A camera gimbal hangs at a drone's nose on rubber dampers. This part joins the dampers to the gimbal's roll motor and limits the roll. Seen in a plane across the craft, with the datum on the boom's axis, x to the right and y up, in mm:

- Six dampers behind, 8 across with M3 threads, at x = -14, 11 and 36, y = ±37.
- Roll motor in front, at (32, 0): 28 across, four M2.5 threads on a 16 circle at 45°. Leads pass its centre through a bush for a 9 mm hole.
- A 5 mm stop pin turns with the gimbal, parallel to the motor's axis and 19.5 from it, on the -x side when level. It reaches 3 behind the motor's mounting face. It must swing 30° each way, and be stopped soon after.
- Right of x = 40, between y = -25 and 25, stay within the motor's circle.
- Loads: 220 g of gimbal, centred about 57 ahead, at three times its weight; 0.05 N m from the motor.
- Dry air; 40 a year.

Everything the frame joins lies in one plane, so it is a flat lattice, laser-cut from 2 mm 7075-T6 and tumbled.

A 28 mm disc backs the motor. Two 4 mm bars run from it to the upper dampers and two to the lower ones, and a cross bar joins each row of three. The 9 mm rounds at the dampers cover their 8 mm ends.

In a hard landing the gimbal pulls with 6.5 N, 57 mm ahead. The damper rows are 74 mm apart, so each takes about 5 N. Each row centres on x = 11, where the slanted bar ends, so that bar can carry nearly all of it. Over its 29 mm to the disc it sees at most about 5 × 29 / 2.7 mm³ = 54 MPa, which is low.

Two horns, 4 mm wide, stand out from the disc at 47° above and below the pin's level position. The pin's side meets a horn at 47° - asin(4.5 / 19.5) = 33.7°, just past the working 30°. The motor's peak torque presses there with only 2.6 N.

The part in build123d (millimetres):

```python
"""Front frame."""

from build123d import *

ARM_ANGLES = (45, 135, 225, 315)
M3_CLEAR = 3.4
M25_CLEAR = 2.7
FRAME_T, FRAME_X, FRAME_PITCH, FRAME_Z, FRAME_BAR, FRAME_NODE = 2, 11, 25, 37, 4, 9
GIMBAL_MOTOR_D = 28
GIMBAL_PCD = 16
CABLE_WAY = 9
ROLL_X = 32
STOP_R = 19.5
STOP_HORN = 47
UP = (0, 0, 1)


def turned(x, y, angle):
    point = Vector(x, y).rotate(Axis.Z, angle)
    return point.X, point.Y


GIMBAL_BOLTS = [turned(GIMBAL_PCD / 2, 0, a) for a in ARM_ANGLES]
NODES = [(FRAME_X + k * FRAME_PITCH, side * FRAME_Z) for side in (1, -1) for k in (-1, 0, 1)]


def lattice(bars):
    """The bars and six damper nodes of a gimbal frame."""
    with BuildSketch() as sketch:
        for a, b in [(NODES[0], NODES[2]), (NODES[3], NODES[5]), *bars, *[((p[0], -p[1]), (q[0], -q[1])) for p, q in bars]]:
            SlotCenterPoint(((a[0] + b[0]) / 2, (a[1] + b[1]) / 2), b, FRAME_BAR)
        with Locations(*NODES):
            Circle(FRAME_NODE / 2)
    return sketch.sketch


def front_frame_sketch():
    horn = turned(STOP_R + 1, 0, 180 - STOP_HORN)
    with BuildSketch() as sketch:
        add(lattice([(NODES[1], (ROLL_X - 2, 11)), (NODES[2], (ROLL_X + 2, 11)), ((ROLL_X, 0), (ROLL_X + horn[0], horn[1]))]))  # the last is a stop horn
        with Locations((ROLL_X, 0)):
            Circle(GIMBAL_MOTOR_D / 2)
            Circle(CABLE_WAY / 2, mode=Mode.SUBTRACT)
            with Locations(*GIMBAL_BOLTS):
                Circle(M25_CLEAR / 2, mode=Mode.SUBTRACT)
        with Locations(*NODES):
            Circle(M3_CLEAR / 2, mode=Mode.SUBTRACT)
    return sketch.sketch


sketch = front_frame_sketch()
thickness = FRAME_T

with BuildPart() as part:
    extrude(sketch, amount=thickness, dir=UP)

result = part.part
```
